- Covers a motor's lead outlet, presses on its wires and insulates the solder joints from the metal cap above.
- Datum: top of the outlet, z = 0; x from the motor axis toward the exit.
- Outlet: 15.2 mm wide, ending at x = 15.8. Its front wall, from x = 14.6, has six open ways 1.1 mm wide at 2.1 mm pitch, floors at z = -2.1.
- Wires: 1 mm across, centres at z = -1.7, in the four middle ways.
- Two 1 mm studs at x = 13.2, y = ±6.3 are melted over to 1.8 mm heads, which must end flush.
- Solder ends: up to z = 0.2, within x = 12 to 14 and y = ±4.2.
- Cap: flat ceiling at z = 1.0, ending at x = 13.9, which must hold lid and outlet down without rattle.
- A 10 N tug on the wires; up to 130 °C.
- 20,000 a year.

There is 1 mm between outlet and cap. The plate takes 0.8 mm of it, and two small ribs take up the rest. They stand 0.4 mm high in a 0.2 mm gap, so the cap crushes them by 0.2 mm when every height is true. Errors of 0.05 mm each in cap, outlet and lid add up to 0.15 mm, which still leaves 0.05 mm of crush; ribs 0.24 mm high could leave the stack 0.11 mm loose, free to rattle. The ribs are 0.48 mm wide and taper to 0.1 mm at the top, so that they crush easily, and stand at y = ±5, clear of the stud heads.

Six tongues, 0.9 mm wide, reach down to z = -1.3. With the way floors at -2.1 they leave 0.8 mm for a 1 mm wire. Alone, this grip falls short of the tug: the cap ends behind the tongues, and 12 N from the four wires bows the lid up by 0.1 mm between the ribs, half the squeeze. At a friction of 0.3 on both sides of the wires that holds about 7 N of the 10 N, and less when hot. So the wires are also bedded in epoxy paste for 130 °C inside the outlet, up to z = -1 behind the front wall, where they turn up to their solder joints. Epoxy hardly sticks to their polyethylene insulation, so they are stripped from x = 13.8, which puts about 1 mm of bare copper, 0.6 mm thick, of each wire in the paste. That is 1.9 mm² a wire and 7.5 mm² for the four. The 10 N then loads the bond with 1.3 N/mm², and a paste must be chosen that keeps at least 5 N/mm² at 130 °C. Once hard, the block is too wide to pass through the ways. The paste goes in before the wires, because the board to which they are soldered covers it.

A hollow 0.2 mm deep in the underside makes room for the solder ends and leaves 0.6 mm of plastic between them and the cap.

The stud holes are 1.2 mm, countersunk to 1.8 mm, so the melted heads finish flush.

Heat-stabilised nylon, injection-moulded, insulates and stands the heat; tongues and hollow both form from the underside.

The part in build123d (millimetres):

```python
"""Outlet lid."""

from build123d import *

FRAME = 28
CAVITY_DEEP = 5.4
PLAY = 0.2  # clearance at moulded faces
PAD_X = 13.2
OUTLET_W, OUTLET_H, OUTLET_FRONT, OUTLET_WALL = 15.2, 4.4, 15.8, 1.2
OUTLET_BACK, LID_BACK = 11.6, 12
STUD_D = 1
STUD_Y = 6.3
STUD_HEAD = 1.8
RIB_Y, RIB_L, RIB_W, CRUSH = 5, 1.2, 0.48, 0.2  # ribs by which the cap clamps lid and outlet on the stator
WAYS, WAY_PITCH, WAY_W, WIRE_D, WIRE_Z, PINCH = 6, 2.1, 1.1, 1, 2.7, 0.1
LID_T = CAVITY_DEEP - OUTLET_H - PLAY
LEADS = {"A+": "black", "B+": "red", "A-": "green", "B-": "blue"}
OUTWARD = (Align.MIN, Align.CENTER)


def outlet_plan(front, width, back=OUTLET_BACK):
    with BuildSketch() as plan:
        with Locations((back, 0)):
            Rectangle(front - back, width, align=OUTWARD)
    return plan.sketch


def lid_plate():
    with BuildPart() as plate:
        extrude(outlet_plan(OUTLET_FRONT, OUTLET_W, LID_BACK), LID_T)
        fillet(plate.edges().filter_by(Axis.Z).group_by(Axis.X)[-1], 0.3)
    return plate.part


with BuildPart() as lid:
    add(lid_plate())
    # Hollow over the solder joints, which the lid insulates from the cap
    extrude(outlet_plan(FRAME / 2, len(LEADS) * WAY_PITCH, LID_BACK), PLAY, mode=Mode.SUBTRACT)
    with Locations((PAD_X, 0, LID_T)), GridLocations(0, 2 * STUD_Y, 1, 2):
        CounterSinkHole((STUD_D + PLAY) / 2, STUD_HEAD / 2, counter_sink_angle=90)
    with BuildSketch():  # tongues that pinch the leads; epoxy in the outlet takes the rest of a tug
        with Locations((OUTLET_FRONT - OUTLET_WALL / 2, 0)), GridLocations(0, WAY_PITCH, 1, WAYS):
            Rectangle(OUTLET_WALL, WAY_W - PLAY)
    extrude(amount=WIRE_Z + WIRE_D / 2 - PINCH - OUTLET_H)
    with BuildSketch(Plane.YZ.offset(PAD_X - RIB_L / 2)):  # crush ribs, tapered to give way easily
        with Locations((0, LID_T)), GridLocations(2 * RIB_Y, 0, 2, 1):
            Trapezoid(RIB_W, PLAY + CRUSH, 65, align=(Align.CENTER, Align.MIN))
    extrude(amount=RIB_L)

result = lid.part
```
